- The folding joint of a short mast that keeps a satellite receiver and compass above a drone.
- Datum: the fold axis, level.
- It sits in a slot 8.4 mm wide, whose floor is 4 mm below the axis. An M3 screw runs along the axis. Its head passes through one side of the slot and draws this piece against the other.
- The mast is an aluminium rod, 5 mm thick, that stands square to the axis and is fixed for good.
- It must stop by itself when upright, fold 90° one way only, and stop there again.
- Load: about 60 g, some 70 mm above the axis, with vibration.
- No magnetic material near the compass.
- 3,000 a year, moved by hand.

Both stops can come from the slot's floor. The piece is a bar 8 mm square, with its axis 4 mm from every side. Upright, its flat end rests on the floor; folded, its side does. One lower corner is rounded to 4 mm, so it can roll that way. The other stays square and blocks the opposite direction.

The bar fits the slot with 0.4 mm of play, which the screw closes. Its head bears directly on the knuckle, so friction holds the mast against 0.06 x 9.81 x 0.07 = 0.04 N m, and a hand can still move it.

At 22 mm long there is room for a blind bore of 5.1 mm, 10 mm deep, in which the rod is glued. More than 6 mm of solid metal remains between it and the 3.2 mm cross hole. 6061-T6 does not disturb the compass. The piece is sawn from square bar, so only the round corner and the holes need machining.

The model, in build123d:

```python
"""Mast knuckle."""

import math
from functools import cache
from build123d import *

CLEAR = {2.2: 2.4, 2.5: 2.7, 3: 3.2, 4: 4.2}
MAST_D = 5
STEM_W = 8
STEM_L = 22
STEM_DEPTH = 10
CUT = Mode.SUBTRACT


def tan(angle):
    return math.tan(math.radians(angle))


def outline(*corners):
    """A sketch through corners (x, y) or (x, y, radius)."""
    clockwise = sum(a[0] * b[1] - b[0] * a[1] for a, b in zip(corners, corners[1:] + corners[:1])) < 0
    with BuildSketch() as sketch:
        Polygon(*(c[:2] for c in (reversed(corners) if clockwise else corners)), align=None)
        for x, y, radius in (c for c in corners if len(c) == 3):
            fillet(sketch.vertices().sort_by_distance((x, y, 0))[0], radius)
    return sketch.sketch


def pad(sketch, start, end, mode=Mode.ADD, plane=Plane.XY, draft=0):
    """Extrudes a sketch between two heights over a plane; with draft it narrows toward the end."""
    extrude(plane.offset(start) * sketch, abs(end - start), dir=plane.z_dir * math.copysign(1, end - start), taper=draft, mode=mode)


def turned(*corners, mode=Mode.ADD, plane=Plane.XY):
    """Revolves a section of (radius, height) about the plane's normal."""
    revolve(plane.location * (Plane.XZ * outline(*corners)), Axis(plane.origin, plane.z_dir), mode=mode)


def pins(d, spots, start, end, plane=Plane.XY, draft=0, mode=Mode.ADD):
    """Round bosses, d across at the start."""
    with BuildPart(mode=Mode.PRIVATE) as pin:
        turned((0, start), (d / 2, start), (d / 2 - abs(end - start) * tan(draft), end), (0, end))
    add([plane * Pos(x, y) * pin.solid() for x, y in spots], mode=mode)


def holes(d, spots, start, end, plane=Plane.XY, draft=0):
    pins(d, spots, start, end, plane, draft, CUT)


ORIGIN = [(0, 0)]


@cache
def make_mast_knuckle():
    """It turns about y through the origin; one heel is round, the other stops it upright."""
    half = STEM_W / 2
    with BuildPart() as piece:
        pad(outline((-half, -half), (half, -half, half), (half, STEM_L - half), (-half, STEM_L - half)), -half, half, plane=Plane.XZ)
        holes(CLEAR[3], ORIGIN, -half, half, Plane.XZ)
        holes(MAST_D + 0.1, ORIGIN, STEM_L - half, STEM_L - half - STEM_DEPTH)
    return piece.part


result = make_mast_knuckle()
```
